- Drives a robot's waist: sits on the servo motor's shaft and turns a large gear wheel.
- Wheel: 87 teeth, module 1.5, 20° pressure angle, hardened, 16 wide. Its axis is 84 mm from the motor's.
- Motor shaft: Ø19, with a 20 mm seat from a Ø22 shoulder to its end. The key is 6 wide, and its top stands 12 from the axis. The end has an M5 thread, for a screw with a Ø26 washer.
- Measured from that shoulder, the wheel's teeth lie between 2 and 18 mm.
- Peak torque 7.4 N m, both ways, with frequent reversals; up to 2830 rpm.
- Runs in the reducer's grease, closed off from dust.
- It must not creep along the shaft.
- 300 pieces a year.

The 84 mm centre distance at module 1.5 leaves 25 teeth. At 7.4 N m the tooth force is 7.4 / 0.01875 = 395 N, which is modest. What counts is wear at 2830 rpm against a hardened wheel, so the pinion is 16MnCr5, hobbed and case-hardened. The bore is ground afterwards, to put right what hardening moves.

The teeth run the full 20.5 mm, so they cover the wheel's 16 with at least 2 mm over at each end, and axial tolerances don't matter. The hob also runs straight through, with no shoulder in its way.

The length has a second job. The shaft's seat is 20, so the pinion stands 0.5 past its end. The washer then presses on the pinion, not on the shaft, and clamps it against the shoulder.

The keyway is broached to 12.3 from the axis. A tooth stands over it, and about 4 mm of steel is left between its corners and the tooth roots. The hob cuts the teeth 0.08 thin, for backlash. The program draws each flank as a single arc, up to 0.03 fuller than the involute, so the teeth are cut to the gear data and not to the drawn flank.

The part in build123d (millimetres):

```python
"""J1 pinion. z = 0 is its end under the washer; the shaft's shoulder is at z = 20.5."""

import math
from typing import NamedTuple
from build123d import *

LEAD_IN = 0.5


def polar(r, angle, centre=(0, 0)):
    return centre[0] + r * math.cos(math.radians(angle)), centre[1] + r * math.sin(math.radians(angle))


class Turned(NamedTuple):
    """A turned shape along z: outside and inside are (diameter, from z, to z), rising; a step with two diameters is a cone."""

    outside: list
    inside: list = []
    edge: float = LEAD_IN

    def outline(self):
        """The half section as (r, z), counter-clockwise, with its outer corners chamfered."""
        corners = []
        for steps, order in ((self.outside, 1), (self.inside or [(0, self.outside[0][1], self.outside[-1][2])], -1)):
            side = [p for d, z0, z1 in steps for p in zip(((d[0] / 2, d[1] / 2) if isinstance(d, tuple) else (d / 2, d / 2)), (z0, z1))]
            corners += [p for k, p in enumerate(side) if k == 0 or p != side[k - 1]][::order]
        points = []
        for a, b, c in zip(corners[-1:] + corners, corners, corners[1:] + corners[:1]):
            before, after = (Vector(b) - Vector(a)).normalized(), (Vector(c) - Vector(b)).normalized()
            if b[0] > 0 and before.cross(after).Z > 0.99 and min(math.dist(a, b), math.dist(b, c)) > 2 * self.edge > 0:
                points += [tuple(Vector(b) - before * self.edge)[:2], tuple(Vector(b) + after * self.edge)[:2]]
            else:
                points.append(b)
        return points


class Servo(NamedTuple):
    """An AC servo with brake and absolute encoder, with the usual flange of its frame size."""

    frame: float
    corner: float  # diameter over the flange's corners
    length: float
    pilot: float
    pcd: float
    screw: int
    flange: float
    shaft: float
    reach: float  # of the shaft, from the flange


J1_MOTOR = Servo(80, 105, 138, 70, 90, 5, 8, 19, 38)
KEY_W = 6
KEYWAY_TOP = 12.3
MODULE = 1.5
PINION_TEETH = 25
BACKLASH = 0.08
SHAFT_SEAT = 20
PINION_PROUD = 0.5
PINION_FACE = SHAFT_SEAT + PINION_PROUD
PINION = Turned([(MODULE * (PINION_TEETH + 2), 0, PINION_FACE)], [(J1_MOTOR.shaft + 0.02, 0, PINION_FACE)])


def spin(points, on=Plane.XY, mode=Mode.ADD, rounds=()):
    """Revolves a half section (r, z) about the normal of a plane; rounds are (corner number, radius)."""
    with BuildSketch(Plane(on.origin, x_dir=on.x_dir, z_dir=-on.y_dir)) as half:
        with BuildLine():
            Polyline(*points, close=True)
        make_face()
        for corner, radius in rounds:
            fillet(half.vertices().sort_by_distance(points[corner])[0], radius)
    return revolve(half.sketch, Axis(on.origin, on.z_dir), mode=mode)


def block(x, y, z, mode=Mode.ADD):
    """A box between two values of each coordinate."""
    with Locations((sum(x) / 2, sum(y) / 2, sum(z) / 2)):
        Box(abs(x[1] - x[0]), abs(y[1] - y[0]), abs(z[1] - z[0]), mode=mode)


def gear_teeth(teeth):
    """A spur gear's outline with a tooth on +x; each flank is an arc through three points, close to the involute."""
    pitch_r = MODULE * teeth / 2
    base_r, root_r, tip_r = pitch_r * math.cos(math.radians(20)), pitch_r - 1.25 * MODULE, pitch_r + MODULE
    involute = lambda r: math.tan(a := math.acos(min(base_r / r, 1))) - a
    half = lambda r: math.degrees((math.pi * MODULE / 2 - BACKLASH) / (2 * pitch_r) + involute(pitch_r) - involute(r))
    radii = (root_r, pitch_r - 0.2 * MODULE, tip_r)
    with BuildSketch() as outline:
        with BuildLine():
            for k in range(teeth):
                at, step = 360 * k / teeth, 360 / teeth
                ThreePointArc(*[polar(r, at - half(r)) for r in radii])
                Line(polar(tip_r, at - half(tip_r)), polar(tip_r, at + half(tip_r)))
                ThreePointArc(*[polar(r, at + half(r)) for r in radii[::-1]])
                Line(polar(root_r, at + half(root_r)), polar(root_r, at + step - half(root_r)))
        make_face()
    return outline.sketch


with BuildPart() as pinion:
    spin(PINION.outline())
    extrude(gear_teeth(PINION_TEETH), PINION_FACE, dir=(0, 0, 1), mode=Mode.INTERSECT)
    block((0, KEYWAY_TOP), (-KEY_W / 2, KEY_W / 2), (0, PINION_FACE), Mode.SUBTRACT)

result = pinion.part
```
